Four joints of a desktop robot each need a worm that reduces the speed and holds the joint when the power is off.
- Wheels: brass, module 0.5, 20° pressure angle. Three have 14 teeth at 6.25 mm centres, one has 20 teeth at 7.75 mm.
- One turn of the worm moves the wheel by one tooth. The wheels are cut for a right-hand worm.
- Shaft: 2 mm stainless rod.
- The tightest seat leaves 9.4 mm along the shaft and 7.1 mm across. The worm's end may run on the seat's wall.
- Thrust up to 19 N.
- Greased with PTFE grease, friction about 0.12.
- 4 a year.

The centre distances less the wheels' pitch radii, 3.5 and 5, both leave 2.75 mm for the worm's pitch radius. With one start the lead is 1.57 mm and the lead angle 5.2°. A friction of 0.12 holds up to 6.8°, so the wheel can't drive the worm.

The 20-tooth wheel reaches over 2 × √(5.5² − 4.5²) = 6.3 mm of thread. I make the worm 9 mm long: that covers it with some spare at both ends, and still fits the tightest seat. Outside it is 6.5 mm.

Steel against the brass wheels wears slowly, and a free-cutting grade lets the thread be screw-cut on the lathe from bar. The root is 4.3 mm across, which leaves 1.16 mm of wall round the bore. The bore is 1.984 mm, pressed on a knurl, with a chamfered mouth.

The model, in CadQuery:

```python
"""Worm."""

from math import pi, radians, tan
import cadquery as cq

M = 0.5
PRESSURE = 20
BORE = 1.984
WORM_R = 2.75
WORM_L = 9
LEAD_IN = 0.3


def worm_gap(m):
    """Width of the worm's groove at its root."""
    return round(pi * m / 2 - 2 * 1.2 * m * tan(radians(PRESSURE)), 2)


m = M
r = WORM_R
length = WORM_L

lead, root, tip = pi * m, r - 1.2 * m, r + m
gap, rise = worm_gap(m) / 2, (tip + 0.05 - root) * tan(radians(PRESSURE))

part = cq.Workplane("XY").cylinder(length, tip).rotate((0, 0, 0), (0, 0, 1), 90)

# One continuous groove, running out past both ends
turns = int(length / 2 / lead) + 2
starts = [(k + 0.5) * lead for k in range(-turns, turns - 1)]
path = cq.Wire.assembleEdges(
    [cq.Wire.makeHelix(lead, lead, root, center=cq.Vector(0, 0, z)).Edges()[0] for z in starts]
)
groove = (
    cq.Workplane("XZ", origin=(0, 0, starts[0]))
    .polyline([(root, -gap), (tip + 0.05, -gap - rise), (tip + 0.05, gap + rise), (root, gap)])
    .close()
    .sweep(path, isFrenet=True)
)
part = part.cut(groove)

# Through hole with a lead-in at the top end
result = (
    part.faces(">Z")
    .workplane(origin=(0, 0, 0))
    .cskHole(BORE, BORE + 2 * LEAD_IN, 90)
)
```
